On a desktop router, a cable chain feeds the head that runs along the gantry beam. The chain's fixed end needs a support above the beam's left end.

Measure from the beam's front face, and from its middle height.
- The beam is 40 mm deep and reaches 40 mm above the middle. Its front face has slots for M5 nuts at 10 and 30 mm above the middle.
- The chain's end link lies flat, its underside 121.5 mm above the middle. Its two 4.5 mm holes are 13 mm apart across the beam, centred 22 mm behind the front face.
- Those holes lie 17.5 mm from the side upright. Stay within 40 mm of the upright, clear of the head.
- The chain's upper run hangs free and puts about 1.2 N m on its root, along the beam.
- 2,000 a year, indoors.

The chain sits high and behind the face that the support bolts to, so the part is an L: up the front, then back over the beam. A slice of unequal aluminium angle, 120 × 50 × 8 mm, already has that form. Sawing replaces both bending and welding.

The slice is 25 mm wide. The chain's 1.2 N m bends the upright leg across this width: 1,200 / 825 mm³ at the upper bolt hole is about 1.5 MPa. Strength is no issue, and the 8 mm leg also gives two M4 threads their full depth for the chain's screws.

Those threads sit 23.5 and 36.5 mm from the outer corner, which centres the chain 22 mm behind the beam's front face. Two 5.5 mm holes, 91.5 and 111.5 mm below the top, meet the beam's slots. The 50 mm leg ends 13.5 mm past the rear thread. Edges are tumbled and the part anodised.

CAD program (build123d, mm):

```python
"""Chain mast. A slice of unequal angle, upside down; its outer corner lies along x."""

from build123d import *

SLOT_PITCHES = (-30, -10, 10, 30)
CLEAR = {3: 3.4, 4: 4.5, 5: 5.5}
Y_AT = 395
X_SCREW_Z = 303
LINK_H = 23
CHAIN_END_HOLES = 13
X_CHAIN_Y = 417
X_CHAIN_TOP = 436
BRACKET_W = 25
MAST_H = 120
MAST_L = 50
MAST_T = 8
MAST_TOP = X_CHAIN_TOP - LINK_H / 2
X, Y, Z = Vector(1, 0, 0), Vector(0, 1, 0), Vector(0, 0, 1)


def at(origin, z=Z, x=None):
    """A place by its origin and the ways of its z and x axes."""
    return Location(Plane(origin, x_dir=x or (Y if abs(Vector(z).X) > 0.9 else X), z_dir=z))


def outline(*points, plane=Plane.XY):
    """A closed outline as a sketch; a third number rounds that corner."""
    with BuildSketch(plane) as sketch:
        with BuildLine():
            Polyline(*[p[:2] for p in points], close=True)
        make_face()
        for p in points:
            if len(p) > 2:
                fillet(sketch.vertices().sort_by_distance((*p[:2], 0))[0], p[2])
    return sketch.sketch


MAST_BOLTS = [(0, 0, MAST_TOP - X_SCREW_Z - v) for v in SLOT_PITCHES[2:]]
MAST_TAPS = [(0, X_CHAIN_Y - Y_AT + MAST_T + y * CHAIN_END_HOLES / 2, MAST_T) for y in (-1, 1)]

with BuildPart() as mast:
    extrude(outline((0, 0), (MAST_L, 0), (MAST_L, MAST_T), (MAST_T, MAST_T), (MAST_T, MAST_H), (0, MAST_H), plane=Plane.YZ), BRACKET_W / 2, both=True)
    with Locations(*[at(spot, -Y) for spot in MAST_BOLTS]):
        Hole(CLEAR[5] / 2)
    with Locations(*MAST_TAPS):
        Hole(2, MAST_T)

result = mast.part
```
